- Ties a 2 t palletizing robot to a concrete pad 1.3 m square. 400 a year.
- Datum: waist axis at floor level, x to the rear, y sideways.
- The pedestal's feet cover 872 mm (x) by 1,024 mm (y), with corners cut back 75 mm and 480 mm wide arches in the two y sides. Its bolt holes are at (±269, ±420) and (±345, ±344). The bolts are M20 × 65, and 38 mm of each lies in the foot.
- A control cabinet sits between the feet on four M8 screws at (−190, ±130) and (25, ±130), reaching 14 mm down.
- Two mild steel levelling arms, 30 mm thick, join the y sides for good, from x = −470 to −150. Their inner faces are 1,094 mm apart.
- Loads: 14.5 kN m of tipping against 12 kN m of righting weight, and a 26 kN m twist in a crash stop.
- Gritty foundry floor.

The net tipping moment is 2.5 kN m, so weight alone will not hold the robot and the plate must be anchored. It also has to take welded arms and tapped threads. S235 plate does both, flame cut to 945 × 1,094 mm.

- **Thickness, 32 mm:** the foot bolts reach 65 − 38 = 27 mm into their threads and stop 5 mm short of the concrete.
- **Anchors:** eight 22 mm holes for M20. Four are at (±432, ±507), outside the pedestal's cut corners, and four at (±170, ±495), in its side arches. All can be reached with the pedestal in place. In a crash stop each takes about 26 / (4 × 0.67 + 4 × 0.52) = 5.5 kN of shear.
- **Cabinet threads:** M8, blind, 18 mm deep.
- **Edges:** corners of 20 mm radius and a 1 mm chamfer all round, because hands meet them.

The plate is painted after the arms are welded on.

The part in build123d (millimetres):

```python
"""Floor plate."""

from collections import namedtuple
from build123d import *

Holes = namedtuple("Holes", "name face points d depth kind through cast", defaults=("drill", False, 0))


def corners(x, y):
    return [(x, y), (-x, y), (-x, -y), (x, -y)]


def facing(axis, at):
    """A face square to an axis, as (way out of the metal, its plane). Points on it are (x, y), (x, z) or (y, z), from either side."""
    plane = {"X": Plane.YZ.offset(at), "Y": Plane.XZ.offset(-at), "Z": Plane.XY.offset(at)}[axis[1]]
    return Vector(*(float(axis[0] + "1") * (axis[1] == name) for name in "XYZ")), plane


def mouths(holes, out=0):
    """A place at each hole of a group, z out of the metal."""
    way, plane = holes.face
    return [Location(Plane(plane.from_local_coords(Vector(p)) + way * out, x_dir=plane.x_dir, z_dir=way)) for p in holes.points]


LEAD_IN = 1
PLATE_EDGE = 1
PITCH = {3: 0.5, 4: 0.7, 5: 0.8, 6: 1, 8: 1.25, 10: 1.5, 12: 1.75, 16: 2, 20: 2.5, 24: 3}
CLEAR = {3: 3.4, 4: 4.5, 5: 5.5, 6: 6.6, 8: 9, 10: 11, 12: 13.5, 16: 17.5, 20: 22}
SINK = 2.24  # head of an ISO 10642 screw, in diameters
FLOOR_PLATE = (945, 1094, 32)
FOOT_HEIGHT = 38
ARCH_FRONT, ARCH_SIDE = (315, 215), (240, 160)  # half widths at the foot and under the deck


def on_feet(inset):
    """Two places on each foot, so far from its two free edges."""
    return corners(ARCH_SIDE[0] + inset, 420) + corners(345, ARCH_FRONT[0] + inset)


FOOT_BOLTS = Holes("foot bolts", facing("+Z", FLOOR_PLATE[2] + FOOT_HEIGHT), on_feet(29), CLEAR[20], FOOT_HEIGHT, through=True)  # eight M20
CABINET_X = 95
CABINET_FLOOR = FLOOR_PLATE[2]
CABINET_FIXINGS = [(x, y) for x in (-285, -70) for y in (-130, 130)]
FLOOR_HOLES = [Holes("anchors", facing("+Z", CABINET_FLOOR), corners(432, 507) + corners(170, 495), CLEAR[20], CABINET_FLOOR, through=True),
               Holes("pedestal bolts", facing("+Z", CABINET_FLOOR), FOOT_BOLTS.points, 20, CABINET_FLOOR, "tap", True),
               Holes("cabinet screws", facing("+Z", CABINET_FLOOR), [(CABINET_X + x, y) for x, y in CABINET_FIXINGS], 8, 18, "tap")]


def drill(*groups):
    """Cuts groups of holes. A blind thread has three pitches of tap drill under it, and a bore its lead-in."""
    tools = []
    for holes in groups:
        r, depth = holes.d / 2, holes.depth + 2 * holes.through
        steps = [(r, 0), (r, -depth)]
        if holes.kind == "tap" and not holes.through:
            pitch = PITCH[holes.d]
            steps += [(r - pitch / 2, -depth), (r - pitch / 2, -depth - 3 * pitch)]
        elif holes.kind == "bore":
            steps[:1] = [(r + LEAD_IN, 0), (r, -LEAD_IN)]
        elif holes.kind == "sink":
            steps = [(SINK * r, 0), (CLEAR[holes.d] / 2, CLEAR[holes.d] / 2 - SINK * r), (CLEAR[holes.d] / 2, -depth)]
        tool = Solid.revolve(Plane.XZ * Face(Wire.make_polygon([(0, steps[0][1]), *steps, (0, steps[-1][1])])), 360, Axis.Z)
        tools += [mouth * tool for mouth in mouths(holes)]
    if tools:
        add(tools, mode=Mode.SUBTRACT)


def outline(points, radius=0):
    """A polygon with round corners."""
    points = [Vector(p) for p in points]
    clockwise = sum(a.cross(b).Z for a, b in zip(points, points[1:] + points[:1])) < 0
    with BuildSketch() as sketch:
        Polygon(*(points[::-1] if clockwise else points), align=None)
        if radius:
            fillet(sketch.vertices(), radius)
    return sketch.sketch


length, width, thick = FLOOR_PLATE
with BuildPart() as part:
    extrude(outline(corners(length / 2, width / 2), 20), thick)
    chamfer(part.edges().filter_by(Plane.XY), PLATE_EDGE)
    drill(*FLOOR_HOLES)

result = part.part
```
